This closes the back of a hollow joint drive in a robot's leg, over its servo board, and carries the ball bearing that supports the joint on the side away from the gear. From the motor housing's end face as datum, the housing offers a 91.96 mm pilot 2 mm long and three M3 threads on an 83 mm circle; spacers on those screws end 19.5 mm behind the face, the 30 × 42 × 7 bearing's inner ring starts 24 mm behind it on the drive's axis, and a 7 mm cable must reach the board from either of two opposite sides, clear of the screws. The closed drive has to slide through a 96 mm bore, the bearing loads its seat with up to 1 kN radially, the place is dry and indoors, and we build 300 a year.

A cap that also carries 1 kN needs its pilot and bearing seat on one axis, so it is turned. It is 7075 because the bearing load bends the thin lid.

The outside is 95.5 mm, to pass the 96 mm bore. The skirt's 92 mm inside slips over the housing's pilot and centres the cap; that leaves a 1.75 mm wall. The lid is 2.5 mm thick and rests on the spacers, held by three countersunk M3 screws.

The bearing sits on a hollow pin 30.01 mm across, a light press fit. A 33 mm shoulder, 2 mm high, sets the inner ring 24 mm from the datum and keeps it off the lid. With the load 3.5 mm from that shoulder, the pin sees 3.5 N m on a 30/18 mm tube, under 2 MPa.

Two notches 9 mm wide, milled opposite each other through the skirt and the lid's edge, let the 7 mm cable in from either side.

CAD program (OpenSCAD, mm):

```openscad
// Leg rear cover. The motor housing's end face, the brief's datum, lies at z = -71; the pin points to -z.

$fn = 192;
eps = 0.01;

// The leg's hollow-shaft joint drive. Its output face is z = 0; depths run back from there.
body = 96;  // motor housing
shaft = 30;
bore = 18;  // for the cables
length = 93;
floor_end = 71;
cover_circle = body - 13;

PRESS = 0.02;
COVER_T = 2.5;
PORT_W = 9;
LEAD = 0.4;
SCREW = 3;
CLEAR = 3.4;
IDLER_SPIGOT = 10;

rim = -floor_end + 1.7;
back = -length;
r = body / 2 - 0.25;
inside = body / 2 - 2;
pin = (shaft + PRESS / 2) / 2;

module countersunk(m, clear, depth) {
    translate([0, 0, -eps]) {
        cylinder(d = clear, h = depth + 2 * eps);
        cylinder(r1 = 1.12 * m + eps, r2 = m / 2, h = 0.62 * m + eps);
    }
}

module rounded_rectangle(size, radius) {
    offset(r = radius)
        square([size.x - 2 * radius, size.y - 2 * radius], center = true);
}

// The leg's has a hollow pin for the idler bearing.
module rear_cover() {
    difference() {
        rotate_extrude()
            polygon([
                [bore / 2, back + COVER_T],
                [inside, back + COVER_T],
                [inside, rim - 0.3],
                [inside + 0.3, rim],
                [r, rim],
                [r, back + LEAD],
                [r - LEAD, back],
                // idler pin
                [pin + 1.5, back],
                [pin + 1.5, back - 2],
                [pin, back - 2],
                [pin, back - IDLER_SPIGOT + LEAD],
                [pin - LEAD, back - IDLER_SPIGOT],
                [bore / 2, back - IDLER_SPIGOT]
            ]);

        // cover screws
        for (k = [0 : 2])
            rotate([0, 0, 90 + 120 * k])
                translate([cover_circle / 2, 0, back])
                    countersunk(SCREW, CLEAR, COVER_T);

        // cable ports
        for (angle = [0, 180])
            rotate([0, 0, angle])
                translate([r + PORT_W / 2 - 2, 0, back - eps])
                    linear_extrude(height = length + eps)
                        rounded_rectangle([PORT_W + 6, PORT_W], 3.2);
    }
}

rear_cover();
```
